This fitting joins a robot's shoulder housing to its upper arm tube. The housing's face is the datum, and heights run toward the tube.

- Housing: 147 mm across, with a pilot bore of 119 mm, 5.5 mm deep.
- Ten M6 hexagon screws already stand in it on a 132 mm circle, at ±30, ±60, 95, −90, ±120 and ±150°. Washers are 12 mm; washer and head are 5.6 mm high. They clamp a thickness of 5 mm at 8 N m and must be reached from outside.
- An M3 set screw at 0°, 3 mm below the face, is driven in last, and reaches in to 58.2 mm from the axis.
- Tube: starts at 42 mm, 108 mm outside, bored 102.6 mm for 36 mm, with a 3 mm pin hole at 0°, 7 mm from its end.
- A 13.5 mm wide rubber band seals the screws in, on a seat of 148.4 mm.
- Peak load 330 N m, bending or twisting; wires pass inside.
- 4,000 a year.

The screws already stand in the housing, so the rim has ten keyholes: 12.5 mm openings that pass the washers, and 6.6 mm slots reached by an 11° twist. Behind the 5 mm rim a groove 7 mm wide takes the heads and a flat spanner.

Friction must stop the twist from undoing itself. At 8 N m each screw pulls about 6.7 kN, so ten hold 10 × 6,700 × 0.15 × 0.066 = 660 N m, twice the load. A notch in the pilot clears the set screw.

The part is round apart from the keyholes, notch and pin hole, so it is turned from thick 6061-T6 tube, then milled and left bare. The hub under the groove is 4.5 mm thick and sees 7 MPa. Beyond a 6 mm collar a cone narrows from 150 to 108 mm. A spigot 35 mm long leaves 0.08 mm all round for glue.

A lip 1.2 mm wide at the face, and a shoulder at 15 mm, keep the rubber band in place.

The part in CadQuery (millimetres):

```python
"""Upper arm shoulder end."""

import math

import cadquery as cq

CLEAR = {2: 2.4, 3: 3.4, 4: 4.5, 5: 5.5, 6: 6.6, 8: 9}
HEX_HEAD = {3: (5.5, 2, 7, 0.5), 4: (7, 2.8, 9, 0.8), 6: (10, 4, 12, 1.6)}  # flats, height, washer, its thickness
SLIP, BOND = 0.025, 0.04  # half the play on the radius here: slip fits, glued seats
LEAD_IN = 0.5
BAND_SUNK = 0.8
BAND_LIP = 1.2
SEAM_ANGLES = [30, 60, 95, 120, 150, -30, -60, -90, -120, -150]  # one is out of step, so that a seam shuts one way only
KEYHOLE_TURN, PILOT = 11, 5
NOTCH_W = 3.2
NOTCH_DEPTH = 2


class Seam:
    """A screwed connection. Ten hexagon screws stand in a port below z = 0. Their heads pass through keyholes
    in the next part's rim, and lie in the gap behind it, under a rubber band."""

    def __init__(s, r, band, m, ring_r, rim, gap):
        s.r, s.band, s.m = r, band, m
        s.ring_r, s.rim, s.gap = ring_r, rim, gap
        s.band_r = s.r - BAND_SUNK
        s.keyhole_d = HEX_HEAD[s.m][2] + 0.5
        s.pilot_r = s.hub_r = s.ring_r - s.keyhole_d / 2 - 0.25


LARGE_SEAM = Seam(r=75, band=15, m=6, ring_r=66, rim=5, gap=12)
UPPER_TUBE = (54, 3)
SPIGOT, SPIGOT_WALL, TUBE_SEAT = 35, 3.5, 0.3  # bonded into a seat that is bored in the tube
CLOCK_PIN_D, CLOCK_PIN_L, CLOCK_PIN_Z = 3, 6, 7  # a pin through tube and spigot keeps the arm's axes parallel while the glue sets
SHOULDER_END = (LARGE_SEAM, UPPER_TUBE, 21, 36, 42, 0)


def polar(r, angle):
    """A point on a circle."""
    return r * math.cos(math.radians(angle)), r * math.sin(math.radians(angle))


def half_section(*corners):
    """The half section of a round piece. A corner is (r, z), (r, z, chamfer) or (r, z, 0, radius)."""
    points = [c[:2] for c in corners]
    sketch = cq.Sketch().polygon(points + points[:1])
    for r, z, *edge in corners:
        if edge:
            sketch.reset().vertices(cq.selectors.NearestToPointSelector((r, z, 0)))
            if edge[0]:
                sketch.chamfer(edge[0])
            else:
                sketch.fillet(edge[1])
    return sketch.reset()


def keyholes(s):
    """The keyed side of a seam: ten keyholes through the rim, and the pilot's notch."""
    w = CLEAR[s.m] / 2
    inner, outer = s.ring_r - w, s.ring_r + w
    keyhole = (
        cq.Workplane("XY")
        .moveTo(inner, 0)
        .threePointArc(polar(inner, KEYHOLE_TURN / 2), polar(inner, KEYHOLE_TURN))
        .lineTo(*polar(outer, KEYHOLE_TURN))
        .threePointArc(polar(outer, KEYHOLE_TURN / 2), (outer, 0))
        .threePointArc((s.ring_r, -w), (inner, 0))
        .close()
        .extrude(s.rim)
        .union(
            cq.Workplane("XY")
            .moveTo(*polar(s.ring_r, KEYHOLE_TURN))
            .circle(s.keyhole_d / 2)
            .extrude(s.rim)
        )
    )
    holes = (
        cq.Workplane("XY", origin=(0, 0, -PILOT))
        .center(s.pilot_r - NOTCH_DEPTH + 4, 0)
        .slot2D(8, NOTCH_W)
        .extrude(PILOT - 1)
    )
    for a in SEAM_ANGLES:
        holes = holes.union(keyhole.rotate((0, 0, 0), (0, 0, 1), a))
    return holes


def keyed_rim(s):
    """The corners of a seam's keyed side: pilot, face, the rubber band's lip and seat, and the back of the rim."""
    pilot = s.pilot_r - 2 * SLIP
    return [(pilot, -PILOT, LEAD_IN), (pilot, 0), (s.r, 0, 0.3), (s.r, BAND_LIP), (s.band_r, BAND_LIP), (s.band_r, s.rim), (s.hub_r, s.rim)]


def tube_end_section(end):
    """Pilot, keyed rim, groove for the screw heads, collar, flare, and the spigot that is bonded into the tube."""
    s, (r, wall), collar, flare, start, _ = end
    spigot, bore, tip = r - wall + TUBE_SEAT - 2 * BOND, s.hub_r - 4.5, start + SPIGOT
    inner = r - wall - SPIGOT_WALL
    return half_section((bore, -PILOT, 1), *keyed_rim(s), (s.hub_r, s.gap), (s.band_r, s.gap), (s.band_r, s.band),
                        (s.r, s.band), (s.r, collar, 0, 4), (r, flare, 0, 6), (r, start), (spigot, start),
                        (spigot, tip, 1), (inner, tip, 1), (inner, flare + 4), (bore, s.band + 3))


def clock_pin_hole(end):
    """The clocking pin's hole, from the tube's outside inward."""
    _, (r, _), _, _, start, angle = end
    return (
        cq.Workplane("YZ", origin=(r, 0, start + CLOCK_PIN_Z))
        .circle(CLOCK_PIN_D / 2)
        .extrude(-2 * CLOCK_PIN_L)
        .rotate((0, 0, 0), (0, 0, 1), angle)
    )


end = SHOULDER_END

result = (
    cq.Workplane("XZ")
    .placeSketch(tube_end_section(end))
    .revolve(360, (0, 0, 0), (0, 1, 0))
    .cut(keyholes(end[0]))
    .cut(clock_pin_hole(end))
)
```
